- Job: hang a robot's arm from its shoulder. One servo turns this part fore and aft; two servos, back to back inside it, swing the arm sideways.
- Datum: the face of the first servo's horn, on its axis. The horn has M2 threads on a 14.8 mm circle and a 7.4 mm screw head.
- The sideways axis crosses that axis at right angles, 25 mm out from the face. On it sit two more horns of the same pattern, facing outward, 72.5 mm apart over their faces.
- The paired cases reach 16 mm to each side of the sideways axis and swing from -10 to 170°.
- A 68 x 22 x 3 mm aluminium plate is supplied as a stiffener. It has four M2 threads, 58 x 15 mm apart, and holes for the horn's screws.
- Load: 8.2 N m about the sideways axis, half from each horn.
- 80 a year, indoors, with frequent falls.

The shape is a U round the servo pair: 72.7 mm inside, 0.1 mm of play at each horn, and a floor on the first horn. I cut and bend it from 2.5 mm 5052.

The cheeks have an easy life. Each takes 4.1 N m in its own plane, 6 × 4100 / (2.5 × 23²) = 19 MPa. The floor is twisted instead. So the stiffener lies on its inner face, where it takes about three fifths of the twist. Its four screws are countersunk from outside, which keeps the face toward the body flush.

The last 5 mm of floor beyond those screws takes the twist alone, and this sets the sheet. In a full stall 2 mm would see 3 × 4100 / (23 × 2²) = 134 MPa in shear there, a fifth over the 111 or so at which it yields. In 2.5 mm it is 3 × 4100 / (23 × 2.5²) = 86 MPa. The floor's inner face is 22.5 mm from the sideways axis, which leaves 19.5 above the stiffener. The cases reach 16 when upright and about 18 over the plate at -10°, so they clear it. The pan heads of the horn's M2 screws stand 1.6 above the plate, which leaves 17.9. They end 7.3 mm from the middle, where the cases reach (16 + 7.3 × sin 10°) / cos 10° = 17.5, so they are cleared by 0.4.

The bends start 33.85 mm from the middle, and the stiffener's ends lie at 34. Over those 0.15 mm a bend rises 2.5 - √(2.5² - 0.15²) = 0.005 mm, which any deburred edge clears, so the stiffener lies flat on the floor as supplied.

The model, in CadQuery:

```python
"""Shoulder fork. z = 0 is the inner face of the floor; the datum, the first horn's face, is at z = -2.5. x runs along the sideways axis."""

from math import cos, radians, sin
import cadquery as cq

HEAVY = 2.5  # in 2 the floor would yield in twist beyond the stiffener's screws
M2_FREE = 2.2
SUNK_FREE = 2.4
SUNK_D = 4.4
CHANNEL_PLAY = 0.1  # a side, where a bent channel or fork takes a servo; the rounded edges of case and horn lead it in, and the screws close it
SERVO_H = 32.5
FACE = SERVO_H / 2
CHANNEL = FACE + CHANNEL_PLAY
HORN_PCD = 14.8
HORN_FACE = 20
HORN_EYE = 8.5
SALTIRE = (45, 135, 225, 315)
SHOULDER_X = 80
PITCH_HORN_X = 55
STIFFENER_SCREWS = [(x, y) for x in (29, -29) for y in (7.5, -7.5)]


def polar(r, angle):
    return r * cos(radians(angle)), r * sin(radians(angle))


def horn_holes(workplane, length, angles=range(0, 360, 45)):
    """Cutters for a horn's eye and screws, `length` to each side of the workplane."""
    return (
        workplane.circle(HORN_EYE / 2)
        .pushPoints([polar(HORN_PCD / 2, a) for a in angles])
        .circle(M2_FREE / 2)
        .extrude(length, both=True)
    )


half = CHANNEL + HORN_FACE
depth = SHOULDER_X - PITCH_HORN_X - HEAVY
r = 11.5
t = HEAVY

# the room between the cheeks, with the inner radius of the bends
inside = (
    cq.Workplane("XY")
    .box(2 * half, 4 * r, depth + r + t, centered=(True, True, False))
    .edges("|Y and <Z")
    .fillet(t)
)

piece = (
    cq.Workplane("YZ")
    .moveTo(-r, -t)
    .lineTo(r, -t)
    .lineTo(r, depth)
    .threePointArc((0, depth + r), (-r, depth))
    .close()
    .extrude(half + t, both=True)
    .edges("|Y and <Z")
    .fillet(2 * t)
    .cut(inside)
)

# floor
piece = piece.cut(horn_holes(cq.Workplane("XY"), 2 * t, SALTIRE))
underside = cq.Plane(origin=(0, 0, -t), xDir=(1, 0, 0), normal=(0, 0, -1))
piece = (
    piece.copyWorkplane(cq.Workplane(underside))
    .pushPoints(STIFFENER_SCREWS)
    .cskHole(SUNK_FREE, SUNK_D, 90, depth=2 * t)
)

# cheeks
piece = piece.cut(horn_holes(cq.Workplane("YZ", origin=(0, 0, depth)), half + 2 * t))

result = piece
```
